To make four poles of a switching device open together, one piece has to join their contact levers, and in some devices a second one joins their latches. Measured across the device from its middle, the poles are centred at ±9 and ±27 mm; each lever lies 0.95 to 3.95 mm to the right of its pole's centre and each latch as far to the left, both with hexagonal seats 2.47 mm across flats, and the side walls stand at ±34.4 mm. On the levers' piece a live copper arm, 1.5 mm thick with a 2.6 mm hole, turns at each pole's centre and loads it with 20 N; neighbouring arms are at 400 V and need 6.3 mm over surfaces, and 6,000 pieces are needed a year.

This piece links live arms of different phases, so it can't be metal. Pultruded glass-fibre rod insulates, and its fibres run lengthwise, which keeps it stiff between the poles. It comes round and smooth at 2.5 mm, and only has to be sawn.

The diameter is 0.03 mm over the seats' flats, which grip it, and leaves the arms 0.1 mm to turn freely. Each arm sits right beside its lever, so the rod is loaded close to its seat. The shear is 20 N / 4.9 mm² = 4.1 MPa. Bending gives more: the arm's middle is 0.95 mm from the lever's face, so 20 N × 0.95 mm / 1.53 mm³ = 12 MPa, still little against the several hundred that such rod bears along its fibres.

Between neighbouring arms the surface path is 18 - 1.5 = 16.5 mm, against the 6.3 mm asked.

The length is 63 mm. The outermost lever ends 30.95 mm to the right of the middle and the outermost latch 30.95 mm to the left, so a centred rod reaches 0.55 mm past either. One length therefore does both jobs, and its ends stay 2.9 mm off the side walls.

The model, in OpenSCAD:

```openscad
// Tie rod. Joins the four contact levers, or the four latches.

$fn = 96;

module_w = 18;
rod_d = 2.5;
tie_rod_l = 4 * module_w - 9;

rotate([0, 90, 0])
    cylinder(d = rod_d, h = tie_rod_l, center = true);
```
